- The driven gear of a robot's track drive; it halves the gearmotor's speed to 133 rpm at the axle.
- Pinion: 22 teeth, module 1.25, 20 degrees, 14 wide, hardened. Shaft centres 41.25 apart.
- Axle: 15 mm with a 5 mm parallel key, 12 long with round ends, standing 2 out of the shaft.
- Along the axle there are 21 mm between a 19 mm collar and a bearing's inner ring; a separate spacer fills what the gear leaves.
- 15 Nm peak at the axle, both ways, with shocks from kerbs.
- Inside the sealed hull, greased. The robot is carried by hand, so weight counts.
- 80 a year.

Centres and pinion fix 44 teeth. The peak tooth force is 15 / 0.0275 = 545 N. Over a 14 mm face, bending is only about 76 MPa, which plain steel would stand. Contact decides: roughly 700 MPa on the flanks before shock, too much for soft steel that must last. So I hob it in 16MnCr5, case harden it and grind the bore true afterwards. The face matches the pinion's 14 mm.

The key bears on 7 mm of straight flank, 2 mm high: 2000 N on 14 mm², or 143 MPa, which the steel takes.

A solid disc carries needless weight. Six 11 mm holes on a 33 mm circle remove 63 g and still leave a rim of 3.9 mm under the teeth, about three modules. The holes are turned so that the keyway points between two of them and does not weaken the web. Both faces are plain, for collar and spacer.

The model, in CadQuery:

```python
"""Track gear."""

import math
import cadquery as cq

KEYS = {15: (5, 3, 2.3)}  # DIN 6885 by shaft: width, depth in shaft, in hub
SIDES = (-1, 1)


def polar(radius, angle):
    return (radius * math.cos(math.radians(angle)), radius * math.sin(math.radians(angle)))


MODULE, TRACK_TEETH, GEAR_W, BACKLASH = 1.25, 44, 14, 0.1
BORE = 15


def gear_profile(module, teeth):
    """Involute teeth of 20 degrees, the first on +x."""
    pitch = module * teeth / 2
    base, root, tip = pitch * math.cos(math.radians(20)), pitch - 1.25 * module, pitch + module

    def half_angle(r):
        involute = [math.tan(a) - a for a in (math.radians(20), math.acos(min(base / r, 1)))]
        return math.degrees(math.pi / 2 / teeth - BACKLASH / 2 / pitch + involute[0] - involute[1])

    profile = cq.Workplane("XY").moveTo(*polar(root, -half_angle(root)))
    for k in range(teeth):
        middle = 360 * k / teeth
        rising, falling = [[polar(r, middle + side * half_angle(r)) for r in (root, pitch, tip)] for side in SIDES]
        if k:
            profile = profile.lineTo(*rising[0])
        profile = (
            profile.threePointArc(rising[1], rising[2])
            .threePointArc(polar(tip, middle), falling[2])
            .threePointArc(falling[1], falling[0])
        )
    return profile.close()


key_width, _, key_depth = KEYS[BORE]
keyway = cq.Workplane("XY").box(BORE / 2 + key_depth, key_width, GEAR_W, centered=(False, True, False))

gear = (
    gear_profile(MODULE, TRACK_TEETH)
    .extrude(GEAR_W)
    .faces(">Z")
    .workplane(origin=(0, 0, GEAR_W))
    .hole(BORE)
    # both rims of the bore
    .edges(cq.selectors.BoxSelector((-1, -1, -1), (1, 1, GEAR_W + 1)))
    .chamfer(0.5)
    .cut(keyway)
    .faces(">Z")
    .workplane(origin=(0, 0, GEAR_W))
    .polarArray(33 / 2, 30, 360, 6)
    .hole(11)
)

result = gear
```
